Each of a device's five linear servos is pinned at its rear end, and this clamp holds its case down on a mounting face; 50 are needed a year. From the pin (x toward the rod, y to one side, z off the face), the case is 15 mm wide and reaches from z = −7.3, on the face, to 7.3 between x = 34.5 and 42.5, is taller behind that, and gives way to a 12 mm square tube ahead; the face has an M2 thread at (46, 8.7), and on four of the five a 2 mm sensor tube must be held at y = −9.3, z = 7.6. A side load of 2.2 N, 181 mm from the pin, puts about 10 N on the clamp, and the next servos lie 21 mm away on either side, turned by 16°.

With only 10 N to hold, the room between the servos decides the shape. A hoop 6 mm long goes over the low front of the case, with 0.15 mm of play a side. One leg is 2.2 mm thick and carries the screw's ear; the free leg is only 1.2 mm.

The ear sits ahead of the case, beside the narrower tube, where a screw fits without widening the row. It is 2.4 mm thick with a 2.3 mm hole.

The eye for the sensor tube grows from the opposite top corner, bored 2.1 mm. So the wide spot is low on one side and high on the other, and neighbouring clamps nest. The free leg ends 1.5 mm above the face: on two of the five servos, the outer edge of a leg that reached the face would run 0.2 mm into the raised pad under the next clamp's ear, and meet it up to 0.7 mm above the face. The shorter leg clears that pad by over 0.6 mm, which leaves room for the spread of sintered parts, and still covers 13.1 mm of the case's 14.6 mm side. Sintered PA12 makes hoop, ear and eye in one piece, built with the hoop in the layers, where the nylon is strongest.

The model, in CadQuery:

```python
"""Tube clamp."""

import math
import cadquery as cq

FIT = 0.3  # in all, between sintered faces and what they hold
CLAMP_REAR, CLAMP_T, CLAMP_FREE_T, CLAMP_SCREW = 36.5, 2.2, 1.2, (46, 8.7)  # the hoop's free leg is the thin one
CLAMP_FREE_END = 1.5  # the free leg ends this far above the face, clear of the pad under the next clamp's ear
EAR_T, EAR_R, EAR_HOLE = 2.4, 2.3, 2.3  # of the clamp, for an M2 screw
LEAD_R, LEAD_TURN = 12, 51  # a sensor's lead runs this far from the rod's axis, and so far round toward the thumb
FAIRLEAD_R = 2.2
FAIRLEAD_BORE = 2.1
FAIRLEAD_L = 6
CASE_FRONT = 42.5
CASE_W = 15
CASE_LOW = 7.3


def block(x0, x1, y0, y1, z0, z1):
    return cq.Workplane("XY", origin=(x0, y0, z0)).box(x1 - x0, y1 - y0, z1 - z0, centered=False)


def fairlead(x):
    """An eye for the lead's tube, and its bore."""
    turn = math.radians(LEAD_TURN)
    start = (x, -LEAD_R * math.sin(turn), LEAD_R * math.cos(turn))
    return [cq.Workplane("YZ", origin=start).circle(size / 2).extrude(FAIRLEAD_L) for size in (2 * FAIRLEAD_R, FAIRLEAD_BORE)]


half = (CASE_W + FIT) / 2
hoop = (
    block(CLAMP_REAR, CASE_FRONT, -half - CLAMP_FREE_T, half + CLAMP_T, -CASE_LOW, CASE_LOW + CLAMP_T)
    .edges("|X and >Z")
    .fillet(1.5)
)

ear_plane = cq.Workplane("XY", origin=(0, 0, -CASE_LOW))
ear = (
    ear_plane
    .polyline([(CASE_FRONT - 2, half), (CLAMP_SCREW[0], half), (CLAMP_SCREW[0], CLAMP_SCREW[1] + EAR_R), (CASE_FRONT - 2, half + CLAMP_T + 0.3)])
    .close()
    .extrude(EAR_T)
    .union(ear_plane.pushPoints([CLAMP_SCREW]).circle(EAR_R).extrude(EAR_T))
    .cut(ear_plane.pushPoints([CLAMP_SCREW]).circle(EAR_HOLE / 2).extrude(EAR_T))
)

eye, bore = fairlead(CLAMP_REAR)
clamp = (
    hoop
    .union(ear)
    .union(eye)
    .cut(bore)
    .cut(block(CLAMP_REAR, CASE_FRONT, -half, half, -CASE_LOW, CASE_LOW))
    .cut(block(CLAMP_REAR, CASE_FRONT, -half - CLAMP_FREE_T, 0, -CASE_LOW, CLAMP_FREE_END - CASE_LOW))  # shortens the free leg
)

result = clamp
```
